Closes the front and top of a wiring box that stands close behind a machine's table. Origin: middle of the box's rear face at the base; x right, y back, z up; mm.

- Box: 178 wide, 48 deep, 87 high, open in front, with ends. Its top lip has M3 threads at x 0 and ±40, y −13.
- The table's wall stands at y −52, so the lid can only go straight up and down.
- Seven leads leave forward through a rubber gland at x 64. It wants an opening 32 wide and 27 high from the base, in 2 mm sheet.
- A connector on the table's wall reaches into the box at x −10. It is 10 wide and up to 49.5 high.
- Earth stud, M4, pressed into the front at x −40, z 50.
- The leads are already in place when it is fitted. 60 a year.

The 4 mm between box and wall rules out side flanges that need swinging, or screws in front. One fold is enough: a top 50 deep and a front 89 high, in the 2 mm sheet that the gland wants. It slides down with 2 mm to the wall, and three M3 screws hold it from above.

Leads and connector are there first, so both openings are notches open at the bottom edge, and the lid drops over them. The gland's is 32 x 27. The connector's is 18 x 52, which leaves 4 mm a side for a lid lowered by hand. Upper corners are rounded to 2 mm.

A 4 mm hole takes the earth stud, so the lid stays bonded while it is lifted off.

S235 matches that duty; it is laser cut, folded once and powder coated, with the earth point masked.

The part in CadQuery (millimetres):

```python
"""Connector lid."""

import cadquery as cq

CLEARANCE = {2: 2.4, 2.5: 2.9, 3: 3.4, 4: 4.5, 5: 5.5, 6: 6.6}


def row(count, pitch, middle=0):
    return [middle + pitch * (k - (count - 1) / 2) for k in range(count)]


def grid(xs, ys, zs):
    xs, ys, zs = (v if isinstance(v, (list, tuple)) else [v] for v in (xs, ys, zs))
    return [(x, y, z) for x in xs for y in ys for z in zs]


SOCKET_OUT = 21
SOCKET_UP = 5.5
BASE_T = 15
Y_GAUGE, Y_AXIS_Z = 240, 46
Y_SOCKET = (Y_GAUGE / 2 + SOCKET_OUT, Y_AXIS_Z + SOCKET_UP - BASE_T)
Y_CHAIN_X = 215
BOX_W, BOX_D, BOX_H, BOX_T, BOX_R = 178, 48, 87, 2, 2
BOX_AT = (151, 430, BASE_T)  # the middle of its rear foot
BOX_LID_SCREWS = grid(row(3, 40), -13, BOX_H)
STUD_D = 4
LID_STUD = (-40, -BOX_D - BOX_T, 50)
GLAND_W = 32
GLAND_H = 27
NOTCH_R, LID_NOTCHES = 2, [(Y_CHAIN_X - BOX_AT[0], GLAND_W, GLAND_H), (Y_SOCKET[0] - BOX_AT[0], 18, 52)]  # middle, width, height


def angle_section(legs, t):
    """Corners of a sheet folded once: its outer corner at the origin, legs (along x, along -y)."""
    a, b = legs
    return [(0, 0), (a, 0), (a, -t), (t, -t), (t, -b), (0, -b)]


lid = (
    cq.Workplane("YZ", origin=(0, -BOX_D - BOX_T, BOX_H + BOX_T))
    .polyline(angle_section((BOX_D + BOX_T, BOX_H + BOX_T), BOX_T))
    .close()
    .extrude(BOX_W / 2, both=True)
)
lid = lid.edges(cq.selectors.NearestToPointSelector((0, -BOX_D, BOX_H))).fillet(BOX_R)
lid = lid.edges("|X and <Y and >Z").fillet(BOX_R + BOX_T)

for x, width, height in LID_NOTCHES:
    notch = (
        cq.Workplane("XZ", origin=(x, -BOX_D, 0))
        .rect(width, 2 * height)
        .extrude(BOX_T)
        .edges("|Y")
        .fillet(NOTCH_R)
    )
    lid = lid.cut(notch)

screws = cq.Workplane("XY").pushPoints(BOX_LID_SCREWS).circle(CLEARANCE[3] / 2).extrude(BOX_T)
stud = cq.Workplane("XZ", origin=LID_STUD).circle(STUD_D / 2).extrude(-BOX_T)
lid = lid.cut(screws).cut(stud)

result = lid
```
